At each end of a belt-driven axis, a housing surrounds the belt pulley and holds its two bearing covers. From the pulley's axis, a plate on the beam's end stands 49 mm away and is joined by four M6 screws at ±18 mm across, 8 up and 15 down. The belt is 50 mm wide and measures 66 mm over the pulley. Its two strands leave through that plate, between 28.4 and 33 mm above and below the axis. The covers' outer faces are 122 mm apart. Each has a square flange, 86 mm wide and 10 thick with 8 mm corners, a 74 mm spigot 22 long, and M6 screws at ±35 mm both ways. The belt pulls with 2 kN. If a carriage runs into its stop, its buffers press the plate against the housing with up to 7 kN, 53 mm above the axis. We need 160 a year, for dusty halls.

Both covers carry bearings, so their spigots must line up. I mill the housing from a 6061 block, 98 x 122 x 96 mm, and bore the 74 mm seat right through in one set-up. That bore also leaves the belt 4 mm all round. Each cover sinks into a recess 10 mm deep and ends flush.

Two slots, 64 x 13 mm, let the strands out with at least 3 mm above and below, and keep the rest of the face closed to dust.

The four M6 screws sit inside, on an 8 mm neck behind the plate. Before the pulley goes in, a long key reaches them through 11 mm holes from the outer end, so no screw sticks out. Left open, these four holes let dust in to the belt, so once the screws are tight I close each with a ribbed 11 mm push-in plug of polyethylene. Its shank is at most 10 mm long in a wall of 12, clear of the belt, and its thin head outside keeps it from slipping in. In a crash the buffers tip the housing about its lower edge, 48 mm below the axis and 101 mm below the buffers. The screws stand 56 and 33 mm above that edge, so each upper head pulls 7 x 101 x 56 / (2 x (56² + 33²)) = 4.7 kN. Round a 10 mm head the neck shears over π x 10 x 8 = 250 mm², 19 MPa, which 6061 bears easily. Shallow grooves run across the top and the outer end.

The part in CadQuery (millimetres):

```python
"""X housing."""

import cadquery as cq

X_HOUSING = (98, 122, 96)
BORE_D = 74
COVER = 86
COVER_T = 10
COVER_R = 8
COVER_SCREWS = [(x, z) for x in (-35, 35) for z in (-35, 35)]
WINDOW = (64, 13)
WINDOW_Z = 29.5
NECK_T = 8
PORTS = [(y, z) for y in (-18, 18) for z in (8, -15)]
GROOVE, GROOVE_AT = (3.5, 2), 20
THREAD_PITCH = {3: 0.5, 4: 0.7, 5: 0.8, 6: 1, 8: 1.25, 10: 1.5, 12: 1.75, 16: 2}
CLEARANCE = {4: 4.5, 5: 5.5, 6: 6.6, 8: 9, 10: 11, 12: 12.5}
COUNTERBORE = {4: 8, 5: 10, 6: 11, 8: 14}


def both(half):
    return (-half, half)


def tap(body, face, points, m, depth):
    """A blind thread, with its core hole three pitches deeper."""
    core = round(m - THREAD_PITCH[m] + 0.01, 1)
    return (
        body.copyWorkplane(face)
        .pushPoints(points)
        .cboreHole(core, m, depth, depth + 3 * THREAD_PITCH[m])
    )


def pulley_housing(size):
    """The plate on the beam's end meets its +x face."""
    length, width, _ = size
    cover = cq.Sketch().rect(COVER + 0.4, COVER + 0.4).vertices().fillet(COVER_R + 0.2)
    housing = cq.Workplane("XY").box(*size)
    for side in ("XZ", "ZX"):
        outside = cq.Workplane(side).workplane(offset=width / 2)
        face = cq.Workplane(side).workplane(offset=width / 2 - COVER_T)
        housing = housing.copyWorkplane(outside).placeSketch(cover).cutBlind(-COVER_T)
        housing = tap(housing, face, COVER_SCREWS, 6, 16)
    return (
        housing.copyWorkplane(cq.Workplane("XZ").workplane(offset=width / 2))
        .hole(BORE_D)
        .edges(cq.selectors.RadiusNthSelector(-1))
        .chamfer(0.5)
        .copyWorkplane(cq.Workplane("YZ").workplane(offset=length / 2))
        .pushPoints([(0, z) for z in both(WINDOW_Z)])
        .slot2D(*WINDOW)
        .cutBlind(-(length / 2 - 5))
    )


length, width, height = X_HOUSING
top = cq.Workplane("XY", origin=(0, 0, height / 2))
back = cq.Workplane("ZY", origin=(-length / 2, 0, 0))

result = (
    pulley_housing(X_HOUSING)
    .copyWorkplane(back)
    .pushPoints([(z, y) for y, z in PORTS])
    .cboreHole(CLEARANCE[6], COUNTERBORE[6], length - NECK_T)  # plugged at the outer end once the screws are tight
    .copyWorkplane(top)
    .pushPoints([(u, 0) for u in both(GROOVE_AT)])
    .rect(GROOVE[0], width)
    .cutBlind(-GROOVE[1])
    .copyWorkplane(back)
    .pushPoints([(u, 0) for u in both(GROOVE_AT + 8)])
    .rect(GROOVE[0], width)
    .cutBlind(-GROOVE[1])
)
```
